Inside the dry, sealed plastic case of a pool robot, a 36 mm gear motor has to be held by its front face and kept from turning against a peak torque of 3 N m. The face has a 22 mm pilot, 2.5 mm high, and four M3 threads, 7 mm deep, on a 28 mm circle at 45° to the upright; M3 × 8 screws are used. The case offers two upright grooves, which at the top are 2.6 mm wide and 40.6 mm apart at their bottoms, and at the foot 2.1 and 40.1 mm, reaching from a floor 20 mm below the motor's axis to 4 mm above it, and the case's lid brings a rib down to 20.3 mm above the axis. 60,000 a year.

The motor should drop in with the case open and be locked by closing the lid, so its mount is a flat plate that slides down the two grooves and is held by the lid's rib.

A 40 mm square enters the grooves with 0.3 mm at each side and has almost no play at their foot. When the motor twists, the plate bears at the top of one groove and, just above its rounded corner, near the foot of the other, 21 mm lower: 3000/21 = 143 N. Thin steel carries that easily.

At 2 mm thick it enters the 2.6 mm groove freely and leaves 6 mm of each screw in the motor's 7 mm threads. The 22.1 mm centre hole fits the pilot and sets the position, while the 3.4 mm screw holes only clamp.

Stamping makes outline and holes from strip. Between the centre hole and each screw hole only 14 − 1.7 − 11.05 = 1.25 mm of steel is left, less than the sheet's thickness, so the screw holes are pierced first and the centre hole at a later station: it stays round, and the screw holes have play enough for a slight bulge. Zinc is protection enough in a dry case. The corners are rounded to 3 mm.

CAD program (CadQuery, mm):

```python
"""Motor plate."""

import cadquery as cq

MOTOR_PILOT = 22
MOTOR_PCD = 28
MOTOR_PLATE = 40
MOTOR_PLATE_T = 2
MOTOR_PLATE_R = 3
MOTOR_PLATE_HOLE = 3.4

plate = (
    cq.Workplane("XY")
    .rect(MOTOR_PLATE, MOTOR_PLATE)
    .extrude(MOTOR_PLATE_T)
    .edges("|Z")
    .fillet(MOTOR_PLATE_R)
)
plate = plate.cut(
    cq.Workplane("XY").circle(MOTOR_PILOT / 2 + 0.05).extrude(MOTOR_PLATE_T)
)
plate = plate.cut(
    cq.Workplane("XY")
    .polarArray(MOTOR_PCD / 2, 45, 360, 4)
    .circle(MOTOR_PLATE_HOLE / 2)
    .extrude(MOTOR_PLATE_T)
)

result = plate
```
